Coolant must not get in round a signal socket on a motor's feedback housing. Design the seal between the two; the joint has to hold IP65.

All positions are from the socket's centre. The housing offers a flat machined pad about 30 mm square with a 20 mm hole. The socket has a 26 mm square flange and a round body of 19.6 mm that enters the hole. Four M2.5 screws on a 20 mm square pull it down into blind threads only 4.5 deep, so the joint should stay thin. Oil mist is present and the pad stays below 100 °C. 2,000 a year.

Flat faces and four small screws call for a flat gasket. Nitrile withstands oil and coolant at this temperature, and a steel-rule die cuts it from sheet at little cost.

The screws have short threads, so the sheet is only 0.5 thick. Squeezed by a fifth to 0.4, it takes up little of their length.

The outline is 29.5 square with 2 mm corners, so it fills the pad and reaches past the flange on every side. The centre hole is 19.7, just over the socket's body, which therefore centres the gasket while the screws are started. The screw holes are 3 mm. Between them and the centre hole 2.8 mm of rubber remains, and that is the narrowest part of the seal. The threads are blind, so the screw holes themselves lead nowhere.

The model, in build123d:

```python
"""Tacho socket gasket."""

from build123d import *

THIN_GASKET_T = 0.5
PAD = 30
TACHO_SOCKET_HOLE = 20
TACHO_SOCKET_SCREWS = 20

with BuildPart() as gasket:
    with BuildSketch():
        RectangleRounded(PAD - 0.5, PAD - 0.5, 2)
        Circle(TACHO_SOCKET_HOLE / 2 - 0.15, mode=Mode.SUBTRACT)
        with GridLocations(TACHO_SOCKET_SCREWS, TACHO_SOCKET_SCREWS, 2, 2):
            Circle(1.5, mode=Mode.SUBTRACT)
    extrude(amount=THIN_GASKET_T)

result = gasket.part
```
